- Holds a robot's waist pitch servo above the pelvis. Datum: the pitch axis, x left, y back, z up.
- Horn and idler faces are at x ±21, each with eight M2 threads on a 16 mm circle. The horn has a central boss 8 mm across and 2 mm high. The idler's screw head is 5.6 mm across and stands 0.7 mm proud.
- The servo comes in from above. It reaches 39.1 mm below the axis and 17.8 mm to front and back, and swings 20 degrees each way.
- A second servo swings with it, from 24 mm behind the axis, equally deep.
- The pelvis plate's top is at z −62.6, its edges at y ±18.5. Its holes for M2.5 × 16 screws are at (±10, ±9), with nuts 3.4 mm under the plate's top.
- Stall torque: 2.5 N m in pitch, and as much in roll.
- Dry indoor use; make two a year.

The swing sets the height. At 20 degrees the rear servo dips to about 47 mm below the axis over the cradle, so the floor's top is at 52.5 mm. Below the 4 mm floor a 6.1 mm tongue fills the space to the plate, and the M2.5 × 16 screws reach their nuts. The front wall stops 44 mm below the axis, where the tail passes over it.

Resin printing makes cheeks, floor and tongue in one piece. The cheeks are 3.5 mm thick. Taken as only 23 mm wide, one carries the servo's 2.5 N m at 2500 / (3.5 × 23² / 6) = 8 MPa.

Grooves 8.4 mm wide and 2.2 mm deep, open at the top, let the boss and the idler's screw slide in. Hubs outside thicken the cheeks there. Lower down, a rim stiffens each cheek round a 1.5 mm deep pocket that saves weight.

The part in build123d (millimetres):

```python
"""Waist cradle."""

import math
from typing import NamedTuple
from build123d import *

PELVIS_Z = 380
WAIST_Z = 460
WALL = 3
FIT = 0.1  # each side, between a fork and the faces that it is screwed to
ROOM = 0.3  # each side, round a servo's raised covers
LEAD_IN = 0.5
SKIN = 0.8  # the thinnest resin that is left standing
PILOT_PLAY = 0.2  # each side of a horn's boss, and over it
CLEAR = {2: 2.2, 2.5: 2.7, 3: 3.2}
PAN_HEAD = {2: (4, 1.6), 2.5: (5, 2.1), 3: (5.6, 2.4)}  # ISO 7045: across, high
CROSS, SQUARE = (0, 90, 180, 270), (45, 135, 225, 315)  # screws of a horn, degrees
EIGHT = CROSS + SQUARE


class Servo(NamedTuple):
    """A Robotis Dynamixel: the output axis is z with the horn on +z, and the case reaches toward -y.

    Case, horn and hole patterns have their nominal sizes; covers, sockets and the horn's thickness are estimates.
    """

    name: str
    width: float
    length: float
    nose: float  # axis to the near end
    corner: float
    flange: float  # middle to the screw flanges
    cover: float  # middle to the raised covers
    cover_half: float
    cover_end: float
    horn: float  # middle to the faces of horn and idler
    horn_d: float
    circle: float
    ring: tuple
    horn_screw: float
    screw: float
    row_x: float
    rows: tuple
    end_x: float
    end_y: float
    socket_y: float
    grams: int
    stall: float  # N m at 12 V
    rpm: int
    amps: float
    boss: tuple = ()  # across and high: the hub that stands proud of the horn's face, round its sunk centre screw

    def pair(self, *rows):
        """The flange holes of these rows, both sides; "end" is the pair at the far end."""
        return [(s * self.end_x, self.end_y) if r == "end" else (s * self.row_x, self.rows[r]) for r in rows for s in (1, -1)]

    @property
    def holes(self):
        return self.pair(*range(len(self.rows)), "end")

    @property
    def tail(self):
        return self.length - self.nose

    @property
    def jaw(self):
        """Middle to the inner face of a fork on horn and idler."""
        return self.horn + FIT

    @property
    def grip(self):
        """Middle to the inner face of a cheek on the flanges."""
        return self.flange + FIT

    @property
    def boss_room(self):
        """Width and depth of the groove that takes the horn's boss."""
        return self.boss[0] + 2 * PILOT_PLAY, self.boss[1] + PILOT_PLAY


MX28 = Servo("MX-28", width=35.6, length=50.6, nose=11.5, corner=6, flange=15.5, cover=17.75, cover_half=11.5, cover_end=-33, horn=21, horn_d=22,
             circle=16, ring=EIGHT, horn_screw=2, screw=2.5, row_x=15, rows=(4, -13, -30), end_x=8.5, end_y=-36.3, socket_y=-24,
             grams=72, stall=2.5, rpm=55, amps=1.4, boss=(8, 2))  # Robotis HN07-N101 horn
SHEET = 1.9
PELVIS_HALF_Y = 18.5


class Cradle(NamedTuple):
    """A U frame on horn and idler, hanging from the pitch axis."""

    servo: Servo
    cheek: float
    half: float  # over the thick lower cheeks
    step: float  # axis down to where they thicken
    drop: float  # axis to the underside
    wall_top: float
    front: float
    rear: float
    hub_d: float
    hub: float
    pocket: tuple  # in the cheeks' inner faces, inside the rib
    scallop: tuple = ()  # corners of a hollow in the cheeks' rear edge


FLOOR, CRADLE_RIB = 4, 5
WAIST_CRADLE = Cradle(MX28, cheek=3.5, half=26, step=15, drop=56.5, wall_top=44, front=-20, rear=14, hub_d=11, hub=5, pocket=(-1.5, -34, 19, 28))
TONGUE_HALF_X, TONGUE_HALF_Y, TONGUE_HOLE_PITCH = 19, 14, 11
BLOCK_SCREW_X = 10
BLOCK_SCREW_Y = 9
BLOCK_NUT = 1.5
ARM_CENTRE_HOLE = 8.2
POCKET_CORNER, CHEEK_POCKET_DEPTH = 2, 1.5
TONGUE_WINDOW = (0, -0.5, 13, 23)
X, Y, Z = Vector(1, 0, 0), Vector(0, 1, 0), Vector(0, 0, 1)
UP = (Align.CENTER, Align.CENTER, Align.MIN)
DOWN = (Align.CENTER, Align.CENTER, Align.MAX)
CUT = Mode.SUBTRACT


def seat(at, out, corners=None):
    """Where a screw's head bears; z points out of the work, x toward the corners of its nut."""
    return Plane(at, x_dir=corners or (Y if abs(out.X) > 0.9 else X), z_dir=out).location


def ring(servo, angles):
    return [(servo.circle / 2 * math.cos(math.radians(a)), servo.circle / 2 * math.sin(math.radians(a))) for a in angles]


PLATE_FACE = MX28.flange + SHEET
BLOCK_HOLES = [(i * BLOCK_SCREW_X, j * BLOCK_SCREW_Y) for i in (1, -1) for j in (1, -1)]
WAIST_SEATS = [seat((x, y, WAIST_Z - PELVIS_Z - WAIST_CRADLE.drop + FLOOR), Z, Y) for x, y in BLOCK_HOLES]
WAIST_GRIP = WAIST_SEATS[0].position.Z - MX28.flange + BLOCK_NUT


def side_at(x):
    """A sketch plane across x: y to the right, z up. Extrusions go toward +x."""
    return Plane.YZ.offset(x)


def lug(radius, *corners, centre=(0, 0)):
    """A face with a round end about the centre, joined by tangents to the corners, which run anticlockwise."""
    centre, corners = Vector(centre), [Vector(c) for c in corners]
    way = lambda p, hand: math.atan2(p.Y - centre.Y, p.X - centre.X) + hand * math.acos(radius / (p - centre).length)
    start = way(corners[-1], 1)
    span = (way(corners[0], -1) - start) % math.tau
    arc = [centre + Vector(math.cos(start + k * span / 2), math.sin(start + k * span / 2)) * radius for k in range(3)]
    path = [arc[2], *corners, arc[0]]
    return Face(Wire([Edge.make_three_point_arc(*arc), *(Edge.make_line(a, b) for a, b in zip(path, path[1:]))]))


def slab(x0, x1, y0, y1, z0, z1, mode=Mode.ADD):
    with Locations(((x0 + x1) / 2, (y0 + y1) / 2, (z0 + z1) / 2)):
        Box(abs(x1 - x0), abs(y1 - y0), abs(z1 - z0), mode=mode)


def bores(seats, d, depth):
    with Locations(*seats):
        Cylinder(d / 2, depth, align=DOWN, mode=CUT)


def pocket(plane, window, depth):
    """A pocket with round corners, cut along the plane's normal."""
    with BuildSketch(plane) as shape:
        with Locations(window[:2]):
            RectangleRounded(*window[2:], min(POCKET_CORNER, min(window[2:]) / 3))
    extrude(shape.sketch, depth, dir=plane.z_dir, mode=CUT)


def counterbores(seats, screw, height):
    with Locations(*seats):
        Cylinder(PAN_HEAD[screw][0] / 2 + ROOM, height, align=UP, mode=CUT)


def horn_cheek(shape, servo, thick, mouth, hub_d=0, hub=0, sink=0, groove=None):
    """A fork's cheek on z = 0: lead-in round its inner face, the horn's screw ring, and a groove that guides the horn's boss in from the angle mouth."""
    with BuildPart() as cheek:
        extrude(shape, thick)
        chamfer(cheek.faces().sort_by(Axis.Z)[0].edges(), LEAD_IN)
        if hub:
            Cylinder(hub_d / 2, thick + hub, align=UP)
            chamfer(cheek.faces().sort_by(Axis.Z)[-1].edges(), LEAD_IN)
        with BuildSketch():
            with Locations(*ring(servo, servo.ring)):
                Circle(CLEAR[servo.horn_screw] / 2)
        extrude(amount=thick, mode=CUT)
        if sink:
            counterbores([Pos(x, y, thick - sink) for x, y in ring(servo, servo.ring)], servo.horn_screw, sink)
        if mouth is None:
            Cylinder(ARM_CENTRE_HOLE / 2, thick, align=UP, mode=CUT)
        else:
            (width, depth), beside, hole = groove or servo.boss_room, ring(servo, SQUARE)[0][0], CLEAR[servo.horn_screw]
            with BuildSketch(Plane.XY.rotated((0, 0, mouth))):
                with Locations((servo.horn_d / 2, 0)):
                    SlotCenterToCenter(servo.horn_d, width)
                if beside - (hole + width) / 2 < SKIN:  # the two holes beside the groove open into it
                    with Locations((beside, 0)):
                        Rectangle(hole, 2 * beside)
            extrude(amount=depth, mode=CUT)
    return cheek.part


def cradle(c):
    """Two cheeks, a floor and a low front wall; the origin is on the pitch axis."""
    servo, radius = c.servo, c.servo.horn_d / 2 + LEAD_IN
    shape = lug(radius, (c.front, -c.wall_top), (c.front, -c.drop), (c.rear, -c.drop), *(((c.rear, FLOOR - c.drop), *c.scallop) if c.scallop else ((max(c.rear, radius), -c.wall_top),)))
    with BuildPart() as frame:
        add(side_at(servo.jaw) * horn_cheek(shape, servo, c.cheek, 90, c.hub_d, c.hub))
        with BuildSketch(side_at(servo.jaw + c.cheek)):  # a rib round the cheek's lower part
            add(shape)
            offset(amount=-CRADLE_RIB, kind=Kind.INTERSECTION, mode=CUT)
            with Locations((0, -c.step)):
                Rectangle(2 * c.drop, c.drop, align=(Align.CENTER, Align.MIN), mode=CUT)
        extrude(amount=c.half - servo.jaw - c.cheek)
        pocket(side_at(servo.jaw), c.pocket, CHEEK_POCKET_DEPTH)
        slab(0, c.half, c.front, c.rear, -c.drop, FLOOR - c.drop)
        slab(0, c.half, c.front, c.front + WALL, -c.drop, -c.wall_top)
        mirror(about=Plane.YZ)
    return frame.part


c, plate = WAIST_CRADLE, PELVIS_Z + PLATE_FACE - WAIST_Z
with BuildPart() as frame:
    add(cradle(c))
    slab(-TONGUE_HALF_X, TONGUE_HALF_X, -PELVIS_HALF_Y, TONGUE_HALF_Y, plate, -c.drop)
    pocket(Plane.XY.offset(plate), TONGUE_WINDOW, FLOOR - c.drop - plate)
    bores([Pos(0, 0, PELVIS_Z - WAIST_Z) * s for s in WAIST_SEATS], CLEAR[2.5], WAIST_GRIP)
    bores([seat((k * TONGUE_HOLE_PITCH, -PELVIS_HALF_Y, (plate - c.drop) / 2), -Y) for k in (-1, 0, 1)], CLEAR[2], WALL)

result = frame.part
```
